A toothed belt turns back round a pulley at the far end of a sliding rail, and this shaft carries that pulley. All positions are from the belt's centre line.

- Pulley: bore 10, 25 mm long, centred on the belt, without a hub. Two M4 set screws in one line, at ±5, fix it.
- Bearings: one on each side, bore 8, 6 wide, inner faces at ±14.9. Their inner rings are 11.5 in diameter.
- The housing's sides are at ±26, and nothing may stand out past them.
- Load: 340 N from the two belt runs together, at up to 75 rpm in both directions.
- The pulley must find its place along the shaft without measuring.
- Dry indoor use; 400 a year.

Every diameter is round about one axis, so this is a turned part, in 303 stainless, which needs no plating on its fits.

The pulley slides onto a 9.98 mm seat and stops on a 12 mm collar whose face is 12.5 mm from the centre. That places it on the belt line. A flat 0.5 deep and 18 long lies under both set screws, so their marks do not jam the pulley when it comes off.

The journals are 8.006 mm for a light press in the bearings. They end flush with the bearings' outer faces, which makes the shaft 41.8 long. The collar's edge is broken by 0.3, so it bears on the inner ring only.

Each bearing takes 170 N. At mid-length the moment is 170 x 12.9 = 2190 N mm, about 25 MPa where the flat is cut.

The model, in CadQuery:

```python
"""Idler shaft."""

import cadquery as cq

LEAD_IN = 0.5
POCKET_W = 33
EDGE_BREAK = 0.3
PULLEY_FACE = 22
PULLEY_FLANGE = 1.5
BEARING_BORE = 8
BEARING_B = 6
BEARING_FLANGE = 1.5
SHAFT_D, SHAFT_FLAT, SHAFT_FLAT_L = 10, 0.5, 18
COLLAR_D, COLLAR_Y = 12, PULLEY_FACE / 2 + PULLEY_FLANGE  # the pulley stops on this collar, in the middle of its pocket
END_PLAY = 0.2  # of a shaft with its bearings between the walls of the pocket
SHOULDER_Y = (POCKET_W - END_PLAY) / 2 - BEARING_FLANGE
IDLER_END_Y = SHOULDER_Y + BEARING_B
SLIP = 0.02
BEARING_PRESS = 0.006


def shaft_half(end, d):
    """(radius, z) from the bearing's shoulder, of diameter d, out to one end."""
    seat = (BEARING_BORE + BEARING_PRESS) / 2
    return [
        (d / 2, SHOULDER_Y - EDGE_BREAK),
        (d / 2 - EDGE_BREAK, SHOULDER_Y),
        (seat, SHOULDER_Y),
        (seat, end - LEAD_IN),
        (seat - LEAD_IN, end),
    ]


end = IDLER_END_Y

collar = [(r, -z) for r, z in shaft_half(end, COLLAR_D)[::-1]] + [(COLLAR_D / 2, -COLLAR_Y), ((SHAFT_D - SLIP) / 2, -COLLAR_Y)]
shaft = (
    cq.Workplane("XZ")
    .polyline([(0, -end), *collar, *shaft_half(end, SHAFT_D - SLIP), (0, end)])
    .close()
    .revolve(360, (0, 0, 0), (0, 1, 0))
)
flat = cq.Workplane("XY").box(2 * SHAFT_FLAT, SHAFT_D, SHAFT_FLAT_L).translate((-SHAFT_D / 2, 0, 0))

result = shaft.cut(flat)
```
